- Keeps water off a crawler's lamp board and its plug. The lamp is splashed, and awash when the machine floats.
- Datum: the board's centre. Board: 31 x 17 x 1.6 mm.
- Four emitters, 5 x 5 mm, at x = -7 and -0.5, y = ±3.25; their tops are 1.6 mm above the board. Light must leave them unhindered.
- Small chips beside them are up to 0.9 mm high.
- A plug, 10 mm wide and 5.5 high, is centred near (11.5, -2.6). Its round 2.2 mm lead has a polyurethane jacket and leaves over the board's +x end.
- Screws with 4.2 mm heads at (-12.7, -5.8) and (12.7, 5.8) must stay reachable.
- The board's back gives off the heat and must stay bare. The board reaches 85 °C.
- Lamp and lead may be replaced together.
- 900 a year.

The plug cannot be sealed by a coating, because water would creep between its contacts. So the board is potted with its lead plugged in. Soft, clear polyurethane is poured under vacuum, which draws it into the plug and between the lead's cores. It bonds to board, plug and jacket, and bears 130 °C.

On the face the resin is 1.6 mm deep, level with the emitters' tops. Their faces stay bare, so light leaves them without passing through it; only what leaves low toward the plug meets the clear block there. The tallest chips still have 0.7 mm over them.

Round the plug it rises in a block with 1 mm of cover. This runs over the board's end and follows the lead for 3 mm beyond the plug, to seal on the jacket.

Wells of 4.8 mm keep the screw heads free. The back is left clean for the heat.

The board lies face down in an open PTFE cup, which releases the resin and can be used again.

CAD program (CadQuery, mm):

```python
"""Lamp potting."""

import math
import cadquery as cq

BOARD_T, BOARD_CORNER = 1.6, 1.5
LAMP_L, LAMP_W = 31, 17
LAMP_HOLES = [(-12.7, -5.8), (12.7, 5.8)]
LAMP_LEDS = [(x, y) for x in (-7, -0.5) for y in (-3.25, 3.25)]
LAMP_PLUG_AT, LAMP_LEAD_D = (11.5, -2.6), 2.2
LAMP_LEAD = (LAMP_PLUG_AT[0] + 5.5, LAMP_PLUG_AT[1], BOARD_T + 2.7)
EMITTER_W, CHIP_X, BALLAST_Y, SENSOR_Y = 5, 3.6, (3.25, -5.45), -1.2
BALLAST_SIZE, SENSOR_SIZE = (1.6, 3.2, 0.9), (0.9, 1.6, 0.5)  # chips of size 1206 and 0603 on their solder
POT_T, POT_COVER, POT_SLEEVE, POT_DROOP, POT_WELL_D = 1.6, 1, 3, 0.7, 4.8  # clear resin over the crawler's lamp boards, their plugs and the ends of their leads
POT_OUTLET = (LAMP_LEAD[0] + POT_SLEEVE, LAMP_LEAD[1], LAMP_LEAD[2] - POT_DROOP)


def block(x, y, z):
    return cq.Workplane("XY").box(x[1] - x[0], y[1] - y[0], z[1] - z[0], centered=False).translate((x[0], y[0], z[0]))


def make_lamp_plug():
    return (
        block((-3, 3), (-5, 5), (0, 5.5))
        .union(block((3, 5.5), (-4, 4), (0.5, 5)))
        .cut(block((-1, 3), (-1.8, 1.8), (4.8, 5.5)))
        .union(cq.Workplane("XY").pushPoints([(-4, y) for y in (-2, 0, 2)]).rect(2, 0.6).extrude(0.6))
    )


def make_lamp_potting():
    """Poured round a lamp board's face, its mated plug and its lead's jacket; only the emitters' faces and the screws' seats stay bare. z = 0 is the board's back."""
    plug_x, plug_y = LAMP_PLUG_AT
    plug = make_lamp_plug().translate((plug_x, plug_y, BOARD_T))
    start, run = cq.Vector(*LAMP_LEAD), cq.Vector(*POT_OUTLET) - cq.Vector(*LAMP_LEAD)
    face = cq.Workplane("XY", origin=(0, 0, BOARD_T))

    potting = (
        block(
            (plug_x - 5 + POT_COVER, POT_OUTLET[0]),
            (plug_y - 5 - POT_COVER, plug_y + 5 + POT_COVER),
            (BOARD_T - POT_COVER, BOARD_T + 5.5 + POT_COVER),
        )
        .edges("|Z").fillet(POT_COVER)
        .faces(">Z").edges().fillet(0.8)
    )

    wells = (
        face.pushPoints([(x + math.copysign(POT_WELL_D / 2, x), y + math.copysign(POT_WELL_D / 2, y)) for x, y in LAMP_HOLES])
        .rect(2 * POT_WELL_D, 2 * POT_WELL_D)
        .extrude(POT_T)
        .edges("|Z").fillet(POT_WELL_D / 2)
    )
    emitters = face.pushPoints(LAMP_LEDS).rect(EMITTER_W, EMITTER_W).extrude(POT_T)
    layer = (
        face.rect(LAMP_L, LAMP_W)
        .extrude(POT_T)
        .edges("|Z").fillet(BOARD_CORNER)
        .cut(wells)
        .cut(emitters)
    )

    ballasts = face.pushPoints([(CHIP_X, y) for y in BALLAST_Y]).rect(*BALLAST_SIZE[:2]).extrude(BALLAST_SIZE[2])
    sensor = face.center(CHIP_X, SENSOR_Y).rect(*SENSOR_SIZE[:2]).extrude(SENSOR_SIZE[2])
    lead = cq.Workplane(cq.Plane(origin=start - run * 0.5, normal=run)).circle(LAMP_LEAD_D / 2).extrude(2 * run.Length)

    return (
        potting.union(layer)
        .cut(block((-LAMP_L / 2, LAMP_L / 2), (-LAMP_W, LAMP_W), (0, BOARD_T)))
        .cut(plug)
        .cut(ballasts)
        .cut(sensor)
        .cut(lead)
    )


result = make_lamp_potting()
```
